Paint leaves each head of a spray gun through this small tip, which is also the seat of the paint needle. Measured forward from a shoulder inside the steel nozzle, the tip is held in a 5 mm reamed bore from 0 to 7; behind the shoulder is a 6.5 mm bore. The needle is 4 mm across with a 60 degree cone, whose apex must come to rest at 0.9, and a spring shuts it with 103 N. In front, an air cap has its face at 15 and a 3.5 mm hole through which air must flow round the paint. Up to 600 cc/min of solvent paint passes, at 10 bar at most. Two per gun make 500 a year.

The needle strikes this piece at every trigger, and pigment wears it, so it is 316 stainless, turned from the tip and then drilled and countersunk.

It goes in from behind. A 6.2 mm flange lies against the nozzle's shoulder, so both the paint's pressure and the needle's 103 N press it home. The shank needs only a light press fit in the 5 mm bore, to seal and centre. At 5.03 mm it would be far too tight: 0.03 mm of interference calls for some 670 MPa round the bore of the nozzle, which is about 10 mm across there, and annealed 316 yields from about 205 MPa. So the shank is 5.005 mm, finished to 0.003 to 0.006 mm over the measured bore, which leaves at most 135 MPa there and 150 MPa at the nozzle's thinner front end; it is oiled before pressing, since stainless galls on stainless.

A 60 degree cone, 4.5 mm at its mouth, matches the needle. Between the needle's 4 mm and the 1.5 mm bore there are 10.8 mm² of land, which 103 N loads with about 10 MPa. At 600 cc/min paint runs through the bore at 5.7 m/s.

The front is 2.5 mm across and ends 0.5 mm beyond the cap's face. That leaves an even 0.5 mm air gap in the cap's hole and 0.5 mm of wall round the paint.

The model, in CadQuery:

```python
"""Injector. z runs forward, and the nozzle's shoulder is at z = 45."""

import math
import cadquery as cq


def tan(a): return math.tan(math.radians(a))


CAP_FACE = 60
SEAT_Z = 42
INJECTOR_BORE = 1.5
# The shank is finished to 0.003 to 0.006 over the nozzle's measured bore
injector_outside = [(6.2, SEAT_Z), (6.2, SEAT_Z + 3), (5.005, SEAT_Z + 3), (5.005, SEAT_Z + 9.5), (4.4, SEAT_Z + 10), (2.5, CAP_FACE - 3), (2.5, CAP_FACE + 0.5)]
SEAT_D, SEAT_ANGLE = 4.5, 60
SEAT_APEX = SEAT_Z + SEAT_D / 2 / tan(SEAT_ANGLE / 2)
injector_inside = [(SEAT_D, SEAT_Z), (INJECTOR_BORE, SEAT_APEX - INJECTOR_BORE / 2 / tan(SEAT_ANGLE / 2)), (INJECTOR_BORE, CAP_FACE + 0.5)]


def half_section(outside, inside):
    """Half a turned section from (diameter, z) corners with rising z."""
    corners = [*outside, *inside[::-1]]
    return cq.Workplane("XZ").polyline([(d / 2, z) for d, z in corners]).close()


injector = half_section(injector_outside, injector_inside).revolve(360, (0, 0), (0, 1))

result = injector
```
